Please design the rigid backing for a pressure-sensitive rubber strip that runs round the foot of a lobby robot.

Datum: floor, centre line, wheel axle at y 0.
- Strip: 35 high, 6 thick, from z 35 to 70, stuck to your part all round. Its lead leaves inward through an 8 mm rubber outlet near x 227, y −130.
- The cover above starts at z 70.3. Its rim passes y −248 in front, y 305 behind and x ±234 at the widest, with 27 mm corners. Keep your outer face within 2 mm of that line.
- Ten steel lugs, 24 wide, join your part to the chassis. Beside each wheel the nearest two are 215 apart.
- Wheel screws reach x ±220.4 and must never be touched.

Load: 400 N pushed inward anywhere. Indoors, wet mopping. 120 a year.

The longest straight span is beside the wheels, where nothing supports the strip for 215 mm between lug centres. I choose a band of S235, 35 × 3.04 mm, so it backs the rubber over its whole height.

Taken as clamped at the lugs, the band bends 400 × 215³ / (192 × 210,000 × 82) = 1.2 mm under a push midway. The stress is 10,750 / 53.9 = 199 MPa; a push a third of the way along gives 236 MPa, about the 235 MPa yield. Lugs that turn would raise it, so a push test must decide, at the corners too. About 11 mm separates it from the wheel screws, so it cannot reach them.

A straight strip is laser-cut, rolled to the cover's outline plus 1 mm, and closed with one weld at the middle of the back, behind a lug. Steel welds directly to the lugs, and powder coat afterwards protects it from mop water. One 9 mm hole passes the strip's outlet.

CAD program (CadQuery, mm):

```python
"""Bumper. z = 0 is the middle of its height, 52.5 above the floor; x and y are as in the brief."""

import cadquery as cq

SHEET = 3.04
FAR = 400  # from the middle to beyond any cover
FRONT, REAR, AT_FRONT, WIDEST, AT_REAR, BULGE, CORNER = -248, 305, 216, 234, 222, 14, 27
WIDEST_Y = 60
SAFETY_EDGE = (35, 6)  # the black rim, a contact strip round the bumper: height, thickness
BUMPER_H, BUMPER_OUT = SAFETY_EDGE[0], 1  # a steel hoop that backs the whole strip and bridges the wheels, where 400 N bend it by 1.2
SEAM = 0.3
EDGE_WAY = (185, -128)
EDGE_OUTLET_HOLE = 9

# Outline of the cover's rim: four arcs with round corners.
a, b = (AT_FRONT, FRONT + BULGE), (AT_REAR, REAR - BULGE)
outline = (
    cq.Workplane("XY")
    .moveTo(-a[0], a[1])
    .threePointArc((0, FRONT), a)
    .threePointArc((WIDEST, WIDEST_Y), b)
    .threePointArc((0, REAR), (-b[0], b[1]))
    .threePointArc((-WIDEST, WIDEST_Y), (-a[0], a[1]))
    .close()
)
rim = outline.val().fillet2D(CORNER, outline.val().Vertices())


def bumper_line(depth):
    """The hoop's outline, so far under its outer face."""
    return cq.Workplane("XY").add(rim).toPending().offset2D(BUMPER_OUT - depth)


def bumper_seam():
    """The hoop's ends butt behind the middle lug, and are welded."""
    return cq.Workplane("XY").box(2 * SEAM, FAR, 2 * BUMPER_H, centered=(True, False, True))


def edge_outlet():
    """Where the safety edge's lead passes the hoop, square to its side."""
    way = cq.Vector(*EDGE_WAY, 0)
    out = way - outline.edges(">X").val().arcCenter()
    return cq.Workplane(cq.Plane(origin=way, xDir=(0, 0, 1), normal=out)).circle(EDGE_OUTLET_HOLE / 2).extrude(FAR)


result = (
    bumper_line(0)
    .extrude(BUMPER_H / 2, both=True)
    .cut(bumper_line(SHEET).extrude(BUMPER_H, both=True))
    .cut(bumper_seam())
    .cut(edge_outlet())
)
```
